A robot arm of about 230 kg is carried between work cells on two steel bars, which pass through lifting brackets on the sides of its base. This bracket stands at the front of the left side and, turned half round, at the rear of the right; the sizes below are for the left. Datum: the arm's vertical axis at floor level, x forward, y to the left.

- It is held on a vertical machined face at y = 170 mm by two M10 threads, 15 deep, at x = 30 and 58, 12 above the floor.
- The bar is 60 wide and 35 high. It runs along x with its middle at y = 247, 36.5 above the floor.
- The bracket must not touch the floor.
- Four brackets share the weight, but on uneven ground two may carry it all: 1,130 N upward on one.
- Dusty shop with glue mist.
- 600 a year.

The bar runs along the wall but 77 mm away from it, so the bracket needs one leg on the wall and one standing out across the bar. A single bend in 8 mm S235 gives both. Laser cutting makes the outline, window and holes in one go, without tooling.

The outer leg reaches y = 297 and has a window of 72 × 42, which leaves the bar 6 mm at each side and 3.5 above and below. Strips of 14.5 mm remain over and under the window. If the upper one alone carried the load as a cantilever, it would see 1,130 × 36 / (8 × 14.5² / 6) = 145 MPa, against a yield of 235.

The leg stands at x = 84 to 92, so the bend, 10 mm inside radius, stays clear of the screw heads. Two 11 mm holes take the M10 screws. The lower edge is 1 mm above the floor. The bracket is painted against the damp.

CAD program (build123d, mm):

```python
"""Left bracket."""

import math
from typing import NamedTuple
from build123d import *

PITCHES = {3: 0.5, 4: 0.7, 5: 0.8, 6: 1, 8: 1.25, 10: 1.5, 12: 1.75, 14: 1, 32: 1.5}
TAP_DRILLS = {3: 2.5, 4: 3.3, 5: 4.2, 6: 5, 8: 6.8, 10: 8.5, 12: 10.2, 14: 13, 32: 30.5}
CLEAR = {3: 3.4, 4: 4.5, 5: 5.5, 6: 6.6, 8: 9, 10: 11, 12: 13.5}
POINT = 140                           # drill point
PX = (1, 0, 0)
PY = (0, 1, 0)
NY = (0, -1, 0)
PZ = (0, 0, 1)
O = (0, 0, 0)
CUT = Mode.SUBTRACT


def on(point, up):
    """The plane through a point whose normal is up."""
    return Plane(point, x_dir=PY if abs(up[0]) > 0.99 else Vector(PX) - Vector(up) * up[0], z_dir=up)


def along(point, way, length):
    return tuple(p + w * length for p, w in zip(point, way))


def polar(radius, degrees):
    return radius * math.cos(math.radians(degrees)), radius * math.sin(math.radians(degrees))


def broken(profile):
    """The corners (d, z) of a turned section as (r, z); a third number chamfers that corner."""
    corners, out = [Vector(p[0] / 2, p[1]) for p in profile], []
    for k, (p, here) in enumerate(zip(profile, corners)):
        sides = [corners[k - 1], corners[(k + 1) % len(corners)]]
        out += [here + (s - here).normalized() * p[2] for s in sides] if len(p) > 2 else [here]
    return [(round(p.X, 4), round(p.Y, 4)) for p in out]


def turned(profile, point=O, up=PZ):
    """The solid of a turned section."""
    section = Face(Wire.make_polygon([(r, 0, z) for r, z in broken(profile)]))
    return Solid.revolve(section, 360, Axis.Z).transform_shape(on(point, up).reverse_transform)


def hull(circles, plane=Plane.XY):
    """The taut outline round circles (x, y, r), given anticlockwise."""
    pairs = list(zip(circles, circles[1:] + circles[:1]))
    normals = [math.degrees(math.atan2(b[1] - a[1], b[0] - a[0]) - math.acos((a[2] - b[2]) / math.dist(a[:2], b[:2]))) for a, b in pairs]
    spot = lambda c, angle: plane.from_local_coords(Vector(c[:2]) + Vector(polar(c[2], angle)))
    edges = []
    for k, (a, b) in enumerate(pairs):
        start, end = normals[k - 1], normals[k]
        edges.append(Edge.make_three_point_arc(spot(a, start), spot(a, start + (end - start) % 360 / 2), spot(a, end)))
        edges.append(Edge.make_line(spot(a, end), spot(b, end)))
    return Wire(edges)


def pad(point, up, wide, long, high, radius=3, draft=3, brow=0):
    """A drafted rectangular boss with round corners; brow: the radius round its top."""
    corners = [(sx * (wide / 2 - radius), sy * (long / 2 - radius), radius) for sx, sy in ((1, -1), (1, 1), (-1, 1), (-1, -1))]
    shrunk = high * math.tan(math.radians(draft))
    top = [(x - shrunk * math.copysign(1, x), y - shrunk * math.copysign(1, y), r) for x, y, r in corners]
    boss = Solid.make_loft([hull(corners, on(point, up)), hull(top, on(along(point, up, high), up))], True)
    return boss.fillet(brow, boss.faces().sort_by(Axis(point, up))[-1].edges()) if brow else boss


class Holes(NamedTuple):
    """Equal holes from their mouths down. kind: drill, ream, tap, or spot for a flat bottom; sink: a countersink's diameter."""
    mouths: list
    up: tuple
    d: float
    depth: float
    kind: str = "drill"
    through: bool = False
    sink: float = 0
    above: float = 0.5
    point: float = POINT

    @property
    def drill(self):
        return {"tap": TAP_DRILLS.get(self.d), "ream": round(self.d - 0.2, 1)}.get(self.kind, self.d)

    @property
    def drilled(self):
        """The depth of the drill's full diameter."""
        return self.depth + {"tap": 2 * PITCHES.get(self.d, 0), "ream": 1}.get(self.kind, 0)

    def solids(self):
        cone = self.drill / 2 / math.tan(math.radians(self.point / 2))
        if self.through or self.kind == "spot":
            bottom = [(0, -self.depth), (self.d, -self.depth)]
        elif self.kind == "drill":
            bottom = [(0, -self.depth - cone), (self.d, -self.depth)]
        else:
            bottom = [(0, -self.drilled - cone), (self.drill, -self.drilled), (self.drill, -self.depth), (self.d, -self.depth)]
        top = [(self.d, (self.d - self.sink) / 2), (self.sink, 0), (self.sink, self.above)] if self.sink else [(self.d, self.above)]
        return [turned([*bottom, *top, (0, self.above)], mouth, self.up) for mouth in self.mouths]


def clearance(mouths, up, screw, depth, **more):
    return Holes(mouths, up, CLEAR[screw], depth, through=True, **more)


def machine(cuts):
    """Takes the machined features off the piece that is being built."""
    for cut in cuts.values():
        add(cut.solids(), mode=CUT)


BRACKET_Y, BRACKET_BOLTS_X, BRACKET_BOLT_Z = 170, (30, 58), 12
LUG_THICK, LUG_BEND, LUG_X, LUG_REACH, LUG_LOW, LUG_HIGH, LUG_CORNER = 8, 10, 92, 297, 1, 72, 8
LUG_TOE, LUG_SLOPE_X, LUG_TOE_HIGH = 14, 52, 24
LUG_WINDOW = (247, 36.5, 72, 42)      # distance out, height, length, opening
LUG_CUTS = {"screws": clearance([(x, -BRACKET_Y - LUG_THICK, BRACKET_BOLT_Z) for x in BRACKET_BOLTS_X], NY, 10, LUG_THICK + 1)}


def make_right_bracket():
    inner = BRACKET_Y + LUG_THICK
    with BuildPart() as lug:
        with BuildSketch(Plane.XY.offset(LUG_LOW)) as plan:
            Polygon((LUG_TOE, -inner), (LUG_X - LUG_THICK, -inner), (LUG_X - LUG_THICK, -LUG_REACH), (LUG_X, -LUG_REACH), (LUG_X, -BRACKET_Y),
                    (LUG_TOE, -BRACKET_Y), align=None)
            fillet(plan.vertices().sort_by_distance((LUG_X, -BRACKET_Y))[0], LUG_BEND + LUG_THICK)
            fillet(plan.vertices().sort_by_distance((LUG_X - LUG_THICK, -inner))[0], LUG_BEND)
        extrude(amount=LUG_HIGH - LUG_LOW)
        fillet(lug.edges().filter_by(Axis.X).group_by(Axis.Y)[0], LUG_CORNER)
        with BuildSketch(Plane.XZ.offset(BRACKET_Y)):
            Polygon((LUG_TOE, LUG_TOE_HIGH), (LUG_SLOPE_X, LUG_HIGH), (LUG_TOE, LUG_HIGH), align=None)
        extrude(amount=LUG_THICK, mode=CUT)
        out, high, long, opening = LUG_WINDOW
        add(pad((LUG_X - LUG_THICK, -out, high), PX, long, opening, LUG_THICK, 6, 0), mode=CUT)
        machine(LUG_CUTS)
    return lug.part


with BuildPart() as lug:
    add(make_right_bracket().mirror(Plane.XZ))

result = lug.part
```
